Bolted outside a 40 mm housing plate, this part carries one end of a beam's pivot shaft, whose 59.95 mm journal pushes it up with 131 kN and rearward with 55 kN. From the shaft's axis and the housing's face, it meets a 25 mm dowel 135 mm below, standing out 30 mm; 20 mm dowels 42 mm to either side of that, standing out 15 mm; and M16 threads behind the housing, 42 mm to either side, 90 and 182 mm below. From 70 mm below the axis upward the swinging arm needs 5 mm outside the housing for shims or side play, a collar outside has a spigot 68 × 2.5 mm and is held by two M8 screws 30 mm below and 30 mm to either side of the axis, with their heads toward the housing, and a bracket begins 71 mm in front of the axis; make 120 a year.

The shaft pulls upward on an eye that is held from below, so the cheek is a tension link. It is milled from C45 flat bar, 130 mm wide and 30 mm thick, and blackened.

Its inner face is cut back 5 mm from 74 mm below the axis to the top, to clear the arm. With the 3 mm recess for the collar's spigot, about 1730 mm² remain beside the 60 mm bore: 131 kN gives a mean of 76 MPa, which leaves room for the peak at the bore's edge.

The three dowels take the lift in shear, 131 kN over 1119 mm², or 117 MPa. The rearward push would turn the cheek about the middle one with 55 kN × 0.135 m = 7.4 kN m; the outer two, 84 mm apart in blind holes, stop that with the screws' friction.

Both M8 holes lie below the axis, so the loaded upper half of the eye stays whole. Their heads sink 15 mm from the inner face, clear of the arm.

CAD program (CadQuery, mm):

```python
"""Outer cheek."""

from math import cos, radians, sin
import cadquery as cq

RUN = 0.05
CLEAR = {3: 3.4, 4: 4.5, 5: 5.5, 6: 6.6, 8: 9, 10: 11, 12: 13.5, 16: 17.5, 20: 22}
CBORE = {5: 10, 6: 11, 8: 15, 10: 18, 12: 20, 16: 26}
THROW = 5
JOURNAL_D = 60
LUG_R = 65
CHEEK_W, CHEEK_T, CHEEK_FOOT, CHEEK_TOP, CHEEK_EASE = 130, 30, -205, 60, 5
LUG_ROOM = LUG_R + THROW + 4
CHEEK_SCREWS, DOWEL_Z, DOWEL_D = [(y, z) for y in (-42, 42) for z in (-90, -182)], -135, 25
SIDE_DOWELS = [(y, DOWEL_Z) for y in (-42, 42)]
SIDE_DOWEL_D = 20
SIDE_DOWEL_HOLE = 17
WORM_RECESS = 3
COLLAR_SPIGOT = 68
WORM_SINK = CHEEK_EASE + 10
WORM_SCREWS = [(42.5 * cos(radians(a)), 42.5 * sin(radians(a))) for a in (45, 135, 225, 315)]
LOWER_WORM_SCREWS = WORM_SCREWS[2:]


def cheek():
    """Its face on z = 0 lies on the housing, and is eased where the arm swings."""
    ease = cq.Workplane("XY", origin=(0, -LUG_ROOM, 0)).box(
        CHEEK_W, LUG_ROOM + CHEEK_TOP, CHEEK_EASE, centered=(True, False, False)
    )
    return (
        cq.Workplane("XY", origin=(0, CHEEK_FOOT, 0))
        .box(CHEEK_W, CHEEK_TOP - CHEEK_FOOT, CHEEK_T, centered=(True, False, False))
        .edges("|Z and >Y")
        .fillet(45)
        .cut(ease)
        .faces(">Z")
        .workplane(origin=(0, 0, 0))
        .cboreHole(JOURNAL_D, COLLAR_SPIGOT + 2 * RUN, WORM_RECESS)
        .edges(cq.selectors.NearestToPointSelector((0, 0, CHEEK_EASE)))
        .chamfer(1)
        .faces(">Z")
        .workplane(origin=(0, 0, 0))
        .pushPoints([(0, DOWEL_Z)])
        .hole(DOWEL_D)
        .edges(cq.selectors.NearestToPointSelector((0, DOWEL_Z, 0)))
        .chamfer(1)
        .copyWorkplane(cq.Workplane("XY"))
        .pushPoints(SIDE_DOWELS)
        .circle(SIDE_DOWEL_D / 2)
        .cutBlind(SIDE_DOWEL_HOLE)
    )


result = (
    cheek()
    .faces(">Z")
    .workplane(origin=(0, 0, 0))
    .pushPoints(CHEEK_SCREWS)
    .cboreHole(CLEAR[16], CBORE[16], 16)
    .faces(">Z")
    .workplane(origin=(0, 0, 0))
    .pushPoints(LOWER_WORM_SCREWS)
    .hole(CLEAR[8])
    .copyWorkplane(cq.Workplane("XY"))
    .pushPoints(LOWER_WORM_SCREWS)
    .circle(CBORE[8] / 2)
    .cutBlind(WORM_SINK)
)
```
